Design a fixed tool that presses petals into cotton candy. The robot turns a floss 250 mm across on a level stick and pushes it up against the tool, which must dent the floss without tearing it.

Datum: x from the cabinet's left wall, y from the front, z from the floor. The tool hangs from a steel shelf whose underside is at z 1,290, with M4 nuts at (980, 273) and (1,120, 273). The stick moves in the plane y 255. Free space under the shelf is x 850 to 1,300 and y 130 to 320, down to z 1,080. Only some screw heads, nuts and screw ends stand in it, up to 3 mm below the shelf and all in front of y 246.

The floss presses with a few newtons at most, but a cleaner may push the tool's lowest point sideways with 20 N. It touches food, is washed often and is taken down for that. 200 a year.

Floss tears on points and sticks to broad faces, so the tool is a thin loop with a round nose. It is one piece of 3 mm stainless 304, laser-cut and folded once. The coated steel stands washing, and there are no joints to hold sugar.

A 30 mm flange takes two M4 screws. The blade hangs at y 253.5 to 256.5, centred on the stick's plane, so it dents the floss in the middle.

The loop is a triangle 295 mm long. Its sloping lower edge lets the arm choose how deep to press by moving along it. The nose has a 38 mm radius and ends about 150 mm below the shelf. A triangular window leaves limbs about 26 mm wide, so less steel touches the floss.

Pushed sideways at the nose, the limb above it could carry the whole load alone: 20 × 127 / 39 mm³ = 65 MPa, well below the steel's yield.

Left square, the laser-cut edges would tear the floss and cut a cleaner's fingers. So they are rounded to 0.5 mm on both faces, all round the loop, its window, the flange and the screw holes. This is done on the flat blank, before it is folded and coated. The flange's two corners and the loop's upper right one are cut to a 3 mm radius, so no sharp corner is left either.

The part in FreeCAD (millimetres):

```python
"""Shaping tool. The arm presses the floss against this loop to form petals."""

import math

import FreeCAD as App
import Part
from FreeCAD import Vector

CLEAR = {3: 3.4, 4: 4.5, 5: 5.5, 6: 6.6, 8: 9}  # clearance holes, ISO 273 medium


def outline(*points):
    """A polygon; a fourth number rounds that corner."""
    corners = [Vector(*p[:3]) for p in points]
    bends = []
    for i, (p, corner) in enumerate(zip(points, corners)):
        if len(p) == 3:
            bends.append([corner])
            continue
        r = p[3]
        a = (corners[i - 1] - corner).normalize()
        b = (corners[(i + 1) % len(corners)] - corner).normalize()
        half = a.getAngle(b) / 2
        reach = r / math.tan(half)
        middle = corner + (a + b).normalize() * (r / math.sin(half) - r)
        bends.append([corner + a * reach, middle, corner + b * reach])
    edges = []
    for i, bend in enumerate(bends):
        edges.append(Part.LineSegment(bends[i - 1][-1], bend[0]).toShape())
        if len(bend) == 3:
            edges.append(Part.Arc(*bend).toShape())
    return Part.Face(Part.Wire(edges))


def round_edges(shape, t, r):
    """Rounds the cut edges of a sheet of thickness t on both faces."""
    skins = [face for face in shape.Faces if 2 * face.Area > t * sum(edge.Length for edge in face.Edges)]
    rims = [edge for face in skins for edge in face.Edges]
    return shape.makeFillet(r, [edge for edge in shape.Edges if sum(edge.isSame(rim) for rim in rims) == 1])


CEILING = 1290
STICK_Y = 255
TOOL_X, TOOL_LOW, TOOL_SCREWS = (900, 1195), 1112, [(980, STICK_Y + 18), (1120, STICK_Y + 18)]

(x0, x1), y, top = TOOL_X, STICK_Y - 1.5, CEILING - 12
flange = outline(
    (x0, y + 30, CEILING),
    (x0, y, CEILING, 6),
    (x0, y, top),
    (x0, y + 3, top),
    (x0, y + 3, CEILING - 3, 3),
    (x0, y + 30, CEILING - 3),
).extrude(Vector(x1 - x0, 0, 0))
web = outline((x0, y, top), (x0, y, TOOL_LOW, 38), (x1, y, top)).extrude(Vector(0, 3, 0))
part = flange.fuse(web).removeSplitter()

window = outline((x0 + 26, y, top - 12, 6), (x0 + 26, y, TOOL_LOW + 44, 13), (x1 - 74, y, top - 12, 4))
part = part.cut(window.extrude(Vector(0, 3, 0)))
for u, v in TOOL_SCREWS:
    part = part.cut(Part.makeCylinder(CLEAR[4] / 2, CEILING - top, Vector(u, v, top)))

corners = [Vector(x0, y + 30, CEILING - 1.5), Vector(x1, y + 30, CEILING - 1.5), Vector(x1, y + 1.5, top)]
part = part.makeFillet(3, [e for e in part.Edges if any((e.CenterOfMass - c).Length < 0.01 for c in corners)])
part = round_edges(part, 3, 0.5)  # on the flat blank, before folding and coating: square edges tear the floss and cut fingers

result = part
Part.show(result)
```
